What closes an unused 50 mm place in a water bath's cover? We need a loose lid for it, 12,000 a year.

Take the opening's axis and the cover's top as datum. Round the 50 mm bore runs a ledge 0.8 mm deep and 61 mm across, and the lid lies in it by its weight. Its edge should be flush with the cover. A knob with a foot 11.5 mm across stands in the middle, held by an M4 screw from below whose head is 8 mm across. Steam at up to 100 °C is underneath. People lift the lid by the knob and put it down on the bench, sometimes roughly.

Stainless 304 stands the steam, and at 12,000 a year the lid is blanked, domed and pierced with dies. The sheet is 0.8 mm, the depth of the ledge, so the edge lies flush.

The lid is 60 mm across. It laps 5 mm over the bore and has about 0.5 mm of play all round, so it drops in without aiming. The outer 2.5 mm are flat and rest on the ledge.

Inside that the sheet rises in a low dome of 2 mm, which stiffens it against knocks. The top is flat over 14 mm, so the 11.5 mm foot and the screw's head both seat squarely. A 4.5 mm hole passes the M4 screw.

The model, in build123d:

```python
"""Cap."""

from build123d import *

S = 0.8
M4_HOLE = 4.5
BORES, LAP = (110, 80, 50), 5  # the lid closes the 50 mm bore and laps so far over it; 110 and 80 belong to other parts
CAP_RISE, CAP_RIM, CAP_FLAT = 2, 2.5, 14


def cap_dome(r):
    """A low dome with a flat top and a flat rim out to r, whose top is z = 0."""
    foot = BORES[2] / 2 + LAP - CAP_RIM
    with BuildPart() as dome:
        with BuildSketch(Plane.XZ):
            with BuildLine():
                for z in (0, -S):
                    flat = Line((0, CAP_RISE + z), (CAP_FLAT / 2, CAP_RISE + z))
                    TangentArc(flat @ 1, (foot, z), tangent=(1, 0))
                    Line((foot, z), (r, z))
                Line((r, 0), (r, -S))
                Line((0, CAP_RISE), (0, CAP_RISE - S))
            make_face()
        revolve()
    return dome.part


with BuildPart() as cap:
    add(cap_dome(BORES[2] / 2 + LAP))
    Hole(M4_HOLE / 2)

result = cap.part
```
